The last gear of a steering servo turns the horn, ±90° from neutral, with 1.67 N m at stall. Measure from its underside, z up, mm.

- Driven 3:1 by a pinion of 11 teeth, module 0.5, shifted +0.35, 11 from the axis, full teeth from z 1.6 to 5.8.
- The pinion's wheel, R7.46, passes from z 5.8 to 7.8.
- Lower bearing 6 x 10 x 2.5 at z 0 to 2.5, on a fixed boss, so its outer ring turns with the gear. Upper bearing of the same size at z 8.2 to 10.7, fixed in the case. They see up to 215 N, when the motor stalls against the stop.
- The case ends at z 11.5; the horn above it has 25 teeth, 5.9 across, and an M3 screw. Top at z 15.3.
- A sensor tongue, 3 wide and 1.68 thick, with a 0.5 slit that lets its halves spring together, reaches from z 2.6 to 4.4 and must turn without play.
- A hardened stop pin, 2.5 x 4, stands 5.8 from the axis, in line with the tongue's width and opposite the pinion at neutral, and takes 288 N.
- 3,000 a year. The shop has no hob for the horn's spline.

Gear, shaft and spline are one piece, so no joint adds play between teeth and horn. The last mesh carries 1.67 / 0.00825 = 202 N, which asks for case-hardened 16MnCr5. The blank is turned, and its 33 teeth are hobbed 4 mm wide. The spline is milled groove by groove; round the M3 thread it sees 67 MPa and can stay soft.

The lower bearing's outer ring presses into a 12 mm hub, which leaves 1 mm of wall. The upper journal is 5.99 mm, so it slides into a ring already in the case. A neck of 6.7 mm makes its shoulder with 0.1 mm of end play, and still clears the passing wheel by 0.19 mm. For the same reason the neck's fillet is only 0.3 mm.

The sensor's slot is 1.6 mm wide, narrower than the tongue, which must be able to spring. The stop pin presses into a reamed blind hole 2.2 mm deep, left soft, and stands 1.8 mm proud.

The part in CadQuery (millimetres):

```python
"""Output gear."""

import math
import cadquery as cq

LEAD_IN = 0.3
MESH_4 = (0.5, 11, 33)
PRESSURE_ANGLE, SHIFT = 20, 0.35  # pinions are shifted out, wheels in
BACKLASH = {0.3: 0.02, 0.4: 0.01, 0.5: 0.01}  # by module: what each tooth is thinned by, least where the horn feels it
PILOT_PAST = 0.5
UPPER_BEARING = LOWER_BEARING = (6, 10, 2.5)
RING_PRESS = 0.01  # the seats of the output bearings are about M7
RING_SLIDE = 0.01  # off each journal that slides into a ring which is already pressed in
OUTPUT_L = 15.3
OUTPUT_HUB_D, OUTPUT_HUB_H, OUTPUT_W = 12, 1.6, 4  # the hub under the teeth holds the lower bearing
OUTPUT_FACE = OUTPUT_HUB_H + OUTPUT_W
OUTPUT_NECK_D, OUTPUT_NECK_TOP, OUTPUT_NECK_R = 6.7, 8.1, 0.3
SPLINE_D, SPLINE_L, SPLINE_BREAK = 5.9, 4.4, 0.4  # Futaba 25-tooth horn spline
SPLINE_TEETH, SPLINE_LAND = 25, 0.1
SPLINE_GROOVE = math.pi / SPLINE_TEETH - SPLINE_LAND / SPLINE_D  # half the angle that a groove spans
SPLINE_ROOT_D = SPLINE_D * (math.cos(SPLINE_GROOVE) - math.sin(SPLINE_GROOVE))  # its flanks stand at a right angle
HORN_SCREW_D, HORN_CORE_D, HORN_TAP_DEPTH, HORN_DRILL_DEPTH = 3, 2.5, 5, 6  # M3
RING_RELIEF_D, RING_RELIEF = 8.4, 0.3  # clears the inner ring of the lower bearing
DRIVE_SLOT = (4.4, 1.6, 4.6)  # length, width and depth of the slot that turns the sensor
STOP_R = 5.8
STOP_HOLE, STOP_PILOT_D = (2.48, 2.2), 2.3  # reamed for a press fit, and left soft


def level(z):
    return cq.Workplane("XY", origin=(0, 0, z))


def polar(r, angle):
    return r * math.cos(angle), r * math.sin(angle)


def tip_d(module, teeth, shift):
    return module * (teeth + 2 + 2 * shift)


def tooth_flank(module, teeth, shift, thinned, tip):
    """(radius, half the tooth's angle) from the root to the tip of an involute tooth."""
    alpha, pitch_r = math.radians(PRESSURE_ANGLE), module * teeth / 2
    base_r, root_r = pitch_r * math.cos(alpha), pitch_r - module * (1.25 - shift)
    half = (module * (math.pi / 2 + 2 * shift * math.tan(alpha)) - thinned) / (2 * pitch_r) + math.tan(alpha) - alpha
    first, last = (math.sqrt((r / base_r) ** 2 - 1) for r in (max(base_r, root_r), tip / 2))
    rolls = [first + (last - first) * math.sqrt(k / 4) for k in range(5)]
    involute = [(base_r * math.hypot(1, t), half - t + math.atan(t)) for t in rolls]
    return [(root_r, half)] * (root_r < base_r) + involute


def gear_outline(plane, module, teeth, shift):
    """A spur gear with a tooth on +X."""
    flank = tooth_flank(module, teeth, shift, BACKLASH[module], tip_d(module, teeth, shift))
    (root_r, root_a), (tip_r, _), step = flank[0], flank[-1], 2 * math.pi / teeth
    outline = plane.moveTo(*polar(root_r, -root_a))
    for k in range(teeth):
        middle = k * step
        rising, falling = ([polar(r, middle + side * a) for r, a in flank] for side in (-1, 1))
        radial = len(flank) > 5  # radial under the base circle
        if radial:
            outline = outline.lineTo(*rising[1])
        outline = (
            outline.spline(rising[-4:], includeCurrent=True)
            .threePointArc(polar(tip_r, middle), falling[-1])
            .spline(falling[-5:-1][::-1], includeCurrent=True)
        )
        if radial:
            outline = outline.lineTo(*falling[0])
        outline = outline.threePointArc(polar(root_r, middle + step / 2), polar(root_r, middle + step - root_a))
    return outline.close()


def spline_points():
    step, land = 2 * math.pi / SPLINE_TEETH, SPLINE_LAND / SPLINE_D
    tooth = [(SPLINE_D / 2, -land), (SPLINE_D / 2, land), (SPLINE_ROOT_D / 2, step / 2)]
    return [polar(r, k * step + a) for k in range(SPLINE_TEETH) for r, a in tooth]


module, _, teeth = MESH_4
spline_z, journal_r, seat_r = OUTPUT_L - SPLINE_L, (UPPER_BEARING[0] - RING_SLIDE) / 2, (LOWER_BEARING[1] - RING_PRESS) / 2
relief_z = LOWER_BEARING[2] + RING_RELIEF

lead = (
    cq.Workplane("XZ")
    .polyline([
        (journal_r, OUTPUT_L),
        (SPLINE_D / 2 - SPLINE_BREAK, OUTPUT_L),
        (journal_r, OUTPUT_L - SPLINE_BREAK - journal_r + SPLINE_D / 2),
    ])
    .close()
    .revolve(360, (0, 0, 0), (0, 1, 0))
)
spline = level(spline_z).polyline(spline_points()).close().extrude(SPLINE_L).cut(lead)

bearing_seat = (
    cq.Workplane("XZ")
    .polyline([
        (0, 0),
        (seat_r + LEAD_IN, 0),
        (seat_r, LEAD_IN),
        (seat_r, LOWER_BEARING[2]),
        (RING_RELIEF_D / 2, LOWER_BEARING[2]),
        (RING_RELIEF_D / 2, relief_z),
        (0, relief_z),
    ])
    .close()
    .revolve(360, (0, 0, 0), (0, 1, 0))
)
drive_slot = level(0).slot2D(*DRIVE_SLOT[:2]).extrude(DRIVE_SLOT[2])
slot_mouth = cq.selectors.BoxSelector(
    (-DRIVE_SLOT[0] / 2 - 0.1, -DRIVE_SLOT[1] / 2 - 0.1, relief_z - 0.1),
    (DRIVE_SLOT[0] / 2 + 0.1, DRIVE_SLOT[1] / 2 + 0.1, relief_z + 0.1),
    boundingbox=True,
)

gear = (
    gear_outline(level(OUTPUT_HUB_H), module, teeth, -SHIFT)
    .extrude(OUTPUT_W)
    .union(level(0).circle(OUTPUT_HUB_D / 2).extrude(OUTPUT_HUB_H))
    .union(level(0).circle(OUTPUT_NECK_D / 2).extrude(OUTPUT_NECK_TOP))
    .edges(cq.selectors.NearestToPointSelector((0, 0, OUTPUT_FACE)))
    .fillet(OUTPUT_NECK_R)
    .union(level(0).circle(journal_r).extrude(spline_z))
    .union(spline)
    .cut(bearing_seat)
    .cut(drive_slot)
    .edges(slot_mouth)
    .chamfer(LEAD_IN)
    .copyWorkplane(cq.Workplane("XY", origin=(STOP_R, 0, OUTPUT_FACE)))
    .cboreHole(STOP_PILOT_D, *STOP_HOLE, depth=STOP_HOLE[1] + PILOT_PAST)
    .copyWorkplane(level(OUTPUT_L))
    .cboreHole(HORN_CORE_D, HORN_SCREW_D, HORN_TAP_DEPTH, depth=HORN_DRILL_DEPTH)
)

result = gear
```
